Three of a drone's six rotors turn anticlockwise seen from above, and each needs a propeller that hovers at 3.84 N and gives 9 N at full throttle on 0.16 N m. Neighbouring rotor axes are 275 mm apart, and the discs need 15 mm between them. It sits on a 13 mm collar over a 7.9 mm stud with two flats 6.4 mm apart; the stud's shoulder is 4.5 mm above the collar, and an M6 nut 11 mm across flats clamps from above, its thread starting 6.5 mm above the collar. Pilots change it in the field, outdoors. Plan for 9,000 a year.

The largest common size that leaves 15 mm between discs is 10 inch, 254 mm, which leaves 21 mm. Hover time wants disc area, so I use all of it, with a pitch of 114 mm.

It is moulded in PA6-GF30, stiff enough for thin blades.

- **Blade:** the chord grows to 26 mm at 72 mm radius and falls to 7 mm at the tip; thickness falls from 3.2 to 1 mm. The underside is flat across the chord, and each edge has a 0.7 mm land that the mould can fill.
- **Twist:** constant pitch, eased off toward the hub so that the blade meets it at only about 13°.
- **Root:** 4.5 N a blade at about 89 mm bends the hub's edge by 4.5 x 82 = 370 N mm. The aerofoil there, about 8.5 x 3.2 mm, has some 7 mm³ at its crown, so about 53 MPa; its life is to be tested. A sharp corner between blade and hub could about double that stress, so the blade flares into the hub, in three flats that follow a radius of 1 to 1.5 mm. By handbook curves that leaves about 1.3 times the stress, 69 MPa. Below, the flare is cut off level with the hub's underside, so it runs out toward the trailing edge.
- **Hub:** 14 mm across and 6.5 mm high. Its 8.1 mm bore has flats 6.6 mm apart, so it drops on by hand and the flats drive it.
- **Hand:** the clockwise propeller fits the same stud. Swapped, it thrusts downward and the drone tips over at take-off. So each blade has "CCW" on its upper face near the hub, in letters 3 mm high and raised 0.2 mm, which also show which side goes up. The clockwise propeller's designer is asked for "CW" in like letters, and the motor's designer to laser each bell's rim with its own hand, 1.5 mm high, so that a pilot with all six off can match them.

CAD program (CadQuery, mm):

```python
"""Propeller CCW."""

from math import pi, radians, tan
import cadquery as cq

DRAFT = 1
HUB_H = 6.5
HUB_D = 14
STUD_D = 8
STUD_FLATS = 6.5
SLIP = 0.05
PROP_PITCH, PROP_ROOT_ANGLE, PROP_LAND, BLADE_Z = 114.3, 24, 0.7, 1.15
BLADE = [(5, 4.4, -3.6, 3.2), (9, 5.6, -3.3, 3.13), (16, 7.8, -2.8, 3), (28, 9.5, -5.4, 2.7), (41, 10.6, -11, 2.4), (55, 11.3, -13.8, 2.2), (72, 11.8, -14.3, 2),
         (89, 11, -13.4, 1.8), (104, 9.1, -11.7, 1.5), (117, 6.1, -9, 1.3), (127, 1.5, -5.5, 1)]
# Flare that rounds the corner between blade and hub: as BLADE, then the drop of its underside; the last section lies inside the blade
BLADE_ROOT = [(4.5, 5, -4.4, 4.7, 1.5), (6.6, 5.53, -4.13, 4.47, 1.3), (7.15, 5.27, -3.66, 3.61, 0.45), (7.6, 5.24, -3.465, 3.275, 0.12), (8.4, 5.27, -3.2, 2.99, -0.15)]
LETTER_C = [(2.4, 0), (2.4, 0.6), (0.6, 0.6, 0.5), (0.6, 2.4, 0.5), (2.4, 2.4), (2.4, 3), (0, 3, 1.1), (0, 0, 1.1)]
LETTER_W = [(0, 3), (0.75, 0), (1.3, 0), (1.7, 1.6), (2.1, 0), (2.65, 0), (3.4, 3), (2.8, 3), (2.35, 1.2), (1.95, 2.8), (1.45, 2.8), (1.05, 1.2), (0.6, 3)]
HAND_MARK = [(11, LETTER_C), (14.1, LETTER_C), (17.2, LETTER_W)]  # radius at which each letter starts
MARK_Y, MARK_RISE = 2, 0.2


def outline(points):
    """A polygon; a third number rounds that corner."""
    corners = [p[:2] for p in points]
    sketch = cq.Sketch().polygon(corners + corners[:1])
    for x, y, r in [p for p in points if len(p) == 3]:
        sketch = sketch.reset().vertices(cq.selectors.NearestToPointSelector((x, y, 0))).fillet(r)
    return sketch.reset()


def blade_slope(r):
    """Rise of the blade's flat underside across the chord: constant pitch, eased off toward the hub."""
    return min(PROP_PITCH / (2 * pi * r), tan(radians(PROP_ROOT_ANGLE)), r / 40 + 0.05)


def blade_section(r, lead, trail, thickness, hand, drop=0):
    """A flat-bottomed aerofoil with a land at each edge. hand: 1 turns anticlockwise, -1 clockwise. drop lowers the underside."""
    def at(share, height):
        y = lead + (trail - lead) * share
        return hand * y, BLADE_Z + y * blade_slope(r) - PROP_LAND / 2 + height

    crown = [at(share, PROP_LAND + (thickness - PROP_LAND) * rise) for share, rise in ((0, 0), (0.1, 0.62), (0.33, 1), (0.66, 0.68), (1, 0))]
    return (
        cq.Workplane("YZ", origin=(r, 0, 0))
        .spline(crown)
        .lineTo(*at(1, -drop))
        .lineTo(*at(0, -drop))
        .close()
        .val()
    )


hand = 1

blade = cq.Workplane(obj=cq.Solid.makeLoft([blade_section(*row, hand) for row in BLADE]))

root = cq.Workplane(obj=cq.Solid.makeLoft([blade_section(*row, hand, drop) for *row, drop in BLADE_ROOT], True))
root = root.intersect(cq.Workplane().box(2 * HUB_D, 2 * HUB_D, HUB_H, centered=(True, True, False)))  # level with the hub's underside

wing = blade.union(root)
for x, letter in HAND_MARK:  # "CCW", which follows the blade's upper face
    mark = cq.Workplane(origin=(x, MARK_Y, 0)).placeSketch(outline(letter)).extrude(2 * HUB_H)
    wing = wing.union(mark.intersect(blade.translate((0, 0, MARK_RISE))))

lean = tan(radians(DRAFT))
hub = (
    cq.Workplane("XZ")
    .polyline([(0, 0), (HUB_D / 2 - lean * BLADE_Z, 0), (HUB_D / 2, BLADE_Z), (HUB_D / 2 - lean * (HUB_H - BLADE_Z), HUB_H), (0, HUB_H)])
    .close()
    .revolve(360, (0, 0, 0), (0, 1, 0))
)

stud = (
    cq.Workplane()
    .circle(STUD_D / 2 + SLIP)
    .extrude(HUB_H)
    .intersect(cq.Workplane().rect(HUB_D, STUD_FLATS + 2 * SLIP).extrude(HUB_H))
)

result = (
    hub
    .union(wing)
    .union(wing.rotate((0, 0, 0), (0, 0, 1), 180))
    .cut(stud)
)
```
